- The dry body of an underwater vehicle's electronics and battery, rated for 100 m.
- Datum: each end face, measured inward.
- Two end plugs, their shoulders 184 mm apart. Each has an 86.3 mm collar to 5.7 mm deep, then an 84.9 mm spigot to 19 mm.
- Each spigot carries two O-rings of 2.5 mm cord on 81 mm grooves, centred 10 and 15.2 mm deep.
- Four M3 screws enter each plug radially, 3.5 mm from the end, at 45° and every 90°.
- A stack 84 mm across slides through.
- Outside, a cradle leaves 91 mm.
- Load: 10 bar from outside, 15 bar at proof; the ends are pushed together with it.
- Salt water outside. 1,500 a year.

A thin tube under outside pressure fails by buckling, so that sets the wall. At 90 mm outside and 86 mm inside, 2 mm thick, the hoop stress at 10 bar is only 1 x 45 / 2 = 22.5 MPa, and buckling comes at about 89 bar. Buckling pressure falls with the wall to the power 2.5, so 1 mm would buckle near 16 bar, next to the 15 bar proof.

I start from drawn 6061-T6 tube with a thicker wall, turn the whole bore, as the middle is wider than the seal seats, and hard anodise it against salt water.

The seal seats are 85 mm. With the 81 mm grooves they squeeze the 2.5 mm cord to 2 mm, or 20%. The mouths open to 86.4 mm for the first 6 mm. A fitted O-ring measures 86 mm, so it passes the screw holes untouched and is then pressed in by a gentle ramp. The holes lie outside the seals, so they need no sealing.

The model, in CadQuery:

```python
"""Pressure tube. Its z = 0 is the front end."""

import cadquery as cq

PASS_D = 3.2
TUBE_L = 184
TUBE_D = 90
TUBE_BORE = 86
SEAT_D = 85
SEAT_L = 20
MOUTH_D, MOUTH_L, MOUTH_RAMP = 86.4, 6, 2.2  # wider than the O-rings, so that they pass the screw holes untouched
HULL_SCREW_Z, HULL_SCREW_ANGLES = -3.5, (45, 135, 225, 315)


def turned(outline):
    """A solid of revolution about z from its (radius, z) outline."""
    return cq.Workplane("XZ").polyline(outline).close().revolve(360, (0, 0, 0), (0, 1, 0))


def tube_bore():
    """One end of the bore, from the mouth at z = 0 inward."""
    return [(MOUTH_D / 2 + 0.3, 0), (MOUTH_D / 2, -0.6), (MOUTH_D / 2, -MOUTH_L), (SEAT_D / 2, -MOUTH_L - MOUTH_RAMP), (SEAT_D / 2, -SEAT_L), (TUBE_BORE / 2, -SEAT_L - MOUTH_RAMP)]


tube = turned([(TUBE_D / 2, 0), *tube_bore(), *[(r, -TUBE_L - z) for r, z in tube_bore()[::-1]], (TUBE_D / 2, -TUBE_L)])

screw_holes = (
    cq.Workplane("YZ", origin=(TUBE_D / 2 - 4, 0, 0))
    .pushPoints([(0, HULL_SCREW_Z), (0, -TUBE_L - HULL_SCREW_Z)])
    .circle(PASS_D / 2)
    .extrude(5)
)
for angle in HULL_SCREW_ANGLES:
    tube = tube.cut(screw_holes.rotate((0, 0, 0), (0, 0, 1), angle))

result = tube
```
